This is the upper part of a drone's electronics box; 50,000 a year. Datum: the middle of the box's underside, y to the rear.

The frame above starts at z = 12, with 4.8 mm seats at (±12, ±16). Its window, 24.2 mm wide in y, holds a battery 7.6 mm thick that may swell by a tenth; the roof over it is at z = 20. Neighbours beside and behind leave it a 32 x 40 mm grid area; the space in front is free.

The board is 29 x 33.6 mm, from z = 5.2 to 6.0. It has 1.4 mm holes at (±6.8, -12.8) and (±6.8, 16), and 1.6 mm holes at (±11.8, 0). Motor sockets, 4.25 mm wide, face out under it at y = ±10.4. The battery socket, 5.9 x 3.8 mm, stands on it at the rear middle.

In front are a camera, 5.6 mm square and 3.2 mm deep, and 3 mm lamps at x = ±11.5, z = 4.8. Two aerials leave sideways at y = 4.5. A cover closes the bottom, with 1.4 x 6 screws seated at z = 3.6.

From the frame to the roof there are only 8 mm, and a swollen battery needs 8.4. So the shell's top is sunk by 1 mm across the window's width, which also leaves room for a soft pad.

The shell is injection moulded in ABS, 31.8 x 39.8 x 12 mm with 1 mm walls, and hangs from four studs. Only the studs, by 3 mm on top, and the lamp bosses, by 2 mm in front, stand out further.

Every opening for sockets, aerials and air is a notch that runs down to the open underside. The lamp and lens holes are split at the seam with the cover. The mould therefore needs no slides.

Four posts press on the board's top, and 1.2 mm pegs on them pass through its holes to locate board and cover together. Two bosses, 3.2 mm across with 1.1 mm pilot holes, take the screws; 3.6 mm of each screw enters its boss. Ribs under the ceiling form a slot that holds the camera behind the front wall.

The model, in CadQuery:

```python
"""Box shell."""

import math
import cadquery as cq

PITCH = 8
BRICK_PLAY = 0.2
BRICK_W = PITCH - BRICK_PLAY
SEAT = 4.8
STUD_D = SEAT + 0.05  # studs and seats are held to 0.02, as on all such bricks
STUD_H = 3
STUD_GRIP_H, STUD_TIP_D = 1.4, SEAT - 0.1  # only the stud's foot grips, near the mouth of the seat, where the side walls spring
STUD_CORE_D = 2.6
LEAD_IN, ROOT_R = 0.3, 0.3
DRAFT, ROUND_DRAFT = 0.6, 1  # on flat and on round walls
LEAN, ROUND_LEAN = (math.tan(math.radians(angle)) for angle in (DRAFT, ROUND_DRAFT))
FRAME_ROWS = 5
CORNER_Y = (FRAME_ROWS - 1) * PITCH / 2
ROOF_COLUMNS = 4
FIT_PLAY = 0.2  # between mouldings that latch or slip together
BOX_W, BOX_L, BOX_H, BOX_WALL = ROOF_COLUMNS * PITCH - BRICK_PLAY, FRAME_ROWS * PITCH - BRICK_PLAY, 12, 1
SEAM_Z, SEAM_GAP = 4.8, 0.2
TRAY_W, TRAY_H = 2 * CORNER_Y - BRICK_W, 1  # the top is sunk under the battery, whose bay is then 9 high
CEILING_Z = BOX_H - TRAY_H - BOX_WALL
LAMP_X, LAMP_D, LAMP_BOSS_D, LAMP_BOSS_L = 11.5, 3, 5, 2
TONGUE_FOOT, TONGUE_TOP = 6.2, 5
CAMERA_W, CAMERA_L, CAMERA_RIB = 5.6, 3.2, 0.9
CAMERA_Y = -BOX_L / 2 + BOX_WALL + 0.3
LENS_Z, LENS_D = BOX_H - BOX_WALL - CAMERA_W / 2, 2.4
SCREW_X = 11.8
SCREW_L = 6
SCREW_SEAT_Z = 3.6
BOSS_D = 3.2
PILOT_D = 1.1
SCREWS = [(-SCREW_X, 0), (SCREW_X, 0)]
POSTS = [(x, y) for x in (-6.8, 6.8) for y in (-12.8, 16)]
POST_D = 2.4
PEG_D = 1.2
PEG_L = 2.2
SIDE_VENT_Y, SIDE_VENT_W, SIDE_VENT_H = 4.5, 2.8, 9  # they open the rooms below and above the board, and let the aerials out
BOARD_T = 0.8
BOARD_Z = 5.2
BOARD_TOP = BOARD_Z + BOARD_T
MOTOR_SOCKET = dict(w=4.25, h=3.5, l=5.5, pins=2, pitch=1.25, back=4.45, pin=0.3, hole=0.5, depth=2.85)  # Molex PicoBlade, 1.25 mm
POWER_SOCKET = dict(w=5.9, h=3.8, l=7.6, pins=2, pitch=2, back=6.25, pin=1, hole=1.2, depth=4.6)  # BT2.0 with 1 mm solid pins
MOTOR_SOCKET_Y = 10.4
UP = (True, True, False)
LAMPS = [(-LAMP_X, SEAM_Z), (LAMP_X, SEAM_Z)]


def row(count):
    """The places of a centred row of studs."""
    return spaced(count, PITCH)


def spaced(count, pitch):
    return [(k - (count - 1) / 2) * pitch for k in range(count)]


def turned(profile):
    """A solid of revolution about z from (radius, height) points."""
    return cq.Workplane("XZ").polyline(profile).close().revolve(360, (0, 0, 0), (0, 1, 0))


def post(diameter, foot, tip):
    """A drafted round post or core pin, with the given diameter at its tip."""
    return turned([(0, foot), (diameter / 2 + abs(tip - foot) * ROUND_LEAN, foot), (diameter / 2, tip), (0, tip)])


def placed(body, places, z=0):
    """Copies of a body at the given places, at height z."""
    shape = body.val()
    return cq.Workplane("XY").pushPoints([(x, y, z) for x, y in places]).eachpoint(lambda loc: shape.moved(loc))


def stud():
    return (
        turned([(0, 0), (STUD_D / 2, 0), (STUD_D / 2, STUD_GRIP_H), (STUD_TIP_D / 2, STUD_H), (0, STUD_H)])
        .faces(">Z")
        .edges()
        .fillet(LEAD_IN)
    )


def add_studs(body, places, z):
    """Studs on a deck at height z, each cored from below."""
    return body.union(placed(stud(), places, z)).cut(placed(post(STUD_CORE_D, -BOX_WALL, STUD_H - 1.1), places, z))


def shell_body():
    """The outside of the box, with the battery's tray across its top."""
    tray = cq.Workplane("XY", origin=(0, 0, BOX_H - TRAY_H)).box(BOX_W, TRAY_W, TRAY_H, centered=UP)
    return cq.Workplane("XY").rect(BOX_W, BOX_L).extrude(BOX_H, taper=DRAFT).cut(tray)


def front_plane():
    """Upright just outside the front wall, facing into the box."""
    return cq.Plane(origin=(0, -BOX_L / 2 - LAMP_BOSS_L, 0), xDir=(-1, 0, 0), normal=(0, 1, 0))


def lamp_bosses():
    """The upper halves of the two round bosses on the front."""
    upper = cq.Workplane("XY", origin=(0, 0, SEAM_Z + SEAM_GAP / 2)).box(BOX_W, 2 * BOX_L, BOX_H, centered=UP)
    return (
        cq.Workplane(front_plane())
        .pushPoints(LAMPS)
        .circle(LAMP_BOSS_D / 2)
        .extrude(LAMP_BOSS_L + BOX_WALL / 2)
        .intersect(upper)
    )


def front_holes():
    """The bores for the two lamps and the lens, half in the shell and half in the cover."""
    return (
        cq.Workplane(front_plane())
        .pushPoints(LAMPS)
        .circle(LAMP_D / 2 + 0.1)
        .pushPoints([(0, LENS_Z)])
        .circle(LENS_D / 2 + 0.1)
        .extrude(LAMP_BOSS_L + BOX_WALL + 0.15)
    )


def front_seam(gap):
    """The outline of the cover's front wall, whose tongue reaches up to the lens."""
    half = BOX_W / 2 - BOX_WALL - SEAM_Z * LEAN
    right = [(half + SEAM_Z * LEAN, 0), (half, SEAM_Z + gap), (TONGUE_FOOT / 2 + gap, SEAM_Z + gap), (TONGUE_TOP / 2 + gap, LENS_Z + gap)]
    return cq.Workplane(front_plane()).polyline(right + [(-x, z) for x, z in reversed(right)]).close()


BOX_STUDS = [(x, y) for x in (row(ROOF_COLUMNS)[0], row(ROOF_COLUMNS)[-1]) for y in (-CORNER_Y, CORNER_Y)]

inner_w, inner_l, roof = BOX_W - 2 * BOX_WALL, BOX_L - 2 * BOX_WALL, BOX_H - BOX_WALL
room = (
    cq.Workplane("XY")
    .rect(inner_w, inner_l)
    .extrude(roof, taper=DRAFT)
    .faces(">Z")
    .edges("|Y")
    .fillet(ROOT_R)
    .cut(cq.Workplane("XY", origin=(0, 0, CEILING_Z)).box(BOX_W, TRAY_W + 2 * BOX_WALL, BOX_H, centered=UP))
)
part = shell_body().cut(room)

# the front and rear walls end at the seam
part = part.cut(front_seam(SEAM_GAP / 2).extrude(LAMP_BOSS_L + 2 * BOX_WALL))
part = part.cut(cq.Workplane("XY").rect(inner_w, BOX_L + 2).extrude(SEAM_Z + SEAM_GAP / 2, taper=DRAFT))
part = part.union(lamp_bosses()).cut(front_holes())

# notches for the four motor sockets and the battery socket
part = part.cut(
    cq.Workplane("XY")
    .rarray(inner_w + BOX_WALL, 2 * MOTOR_SOCKET_Y, 2, 2)
    .rect(2 * BOX_WALL, MOTOR_SOCKET["w"] + 0.5)
    .extrude(BOARD_Z + FIT_PLAY, taper=DRAFT)
)
part = part.cut(
    cq.Workplane("XY")
    .center(0, (inner_l + BOX_WALL) / 2)
    .rect(POWER_SOCKET["w"] + 0.6, 2 * BOX_WALL)
    .extrude(BOARD_TOP + POWER_SOCKET["h"] + FIT_PLAY, taper=DRAFT)
)
part = part.cut(
    cq.Workplane("XY")
    .rarray(inner_w + BOX_WALL, 2 * SIDE_VENT_Y, 2, 2)
    .rect(2 * BOX_WALL, SIDE_VENT_W)
    .extrude(SIDE_VENT_H, taper=DRAFT)
)
part = add_studs(part, BOX_STUDS, BOX_H)

# slot for the camera
slot_w, slot_l, wall = CAMERA_W + FIT_PLAY, CAMERA_L + BOX_WALL / 2 + FIT_PLAY / 2, CAMERA_RIB + 0.1


def camera_rib(inset):
    """The outline of the rib around one corner of the camera, drawn in by its draft."""
    inner, outer, lip = slot_w / 2 + inset, slot_w / 2 + wall - inset, slot_w / 2 - CAMERA_RIB + inset
    front, back, end = inset, slot_l + inset, slot_l + wall - inset
    return [(inner, front), (outer, front), (outer, end), (lip, end), (lip, back), (inner, back)]


rib_h = roof - BOARD_TOP - 0.4
rib = (
    cq.Workplane("XY", origin=(0, CAMERA_Y - BOX_WALL / 2, roof))
    .polyline(camera_rib(0))
    .close()
    .workplane(offset=-rib_h)
    .polyline(camera_rib(rib_h * LEAN))
    .close()
    .loft()
)
part = part.union(rib).union(rib.mirror("YZ"))

# posts with pegs that locate board and cover, and two screw bosses
peg = turned([(0, BOARD_TOP), (PEG_D / 2, BOARD_TOP), (PEG_D / 2, BOARD_TOP - PEG_L + LEAD_IN), (PEG_D / 2 - 0.2, BOARD_TOP - PEG_L), (0, BOARD_TOP - PEG_L)])
part = part.union(placed(post(POST_D, roof, BOARD_TOP), POSTS)).union(placed(peg, POSTS))
part = part.union(placed(post(BOSS_D, CEILING_Z, BOARD_TOP), SCREWS))
part = part.cut(placed(post(PILOT_D, BOARD_TOP, SCREW_SEAT_Z + SCREW_L + 0.5), SCREWS))

result = part
```
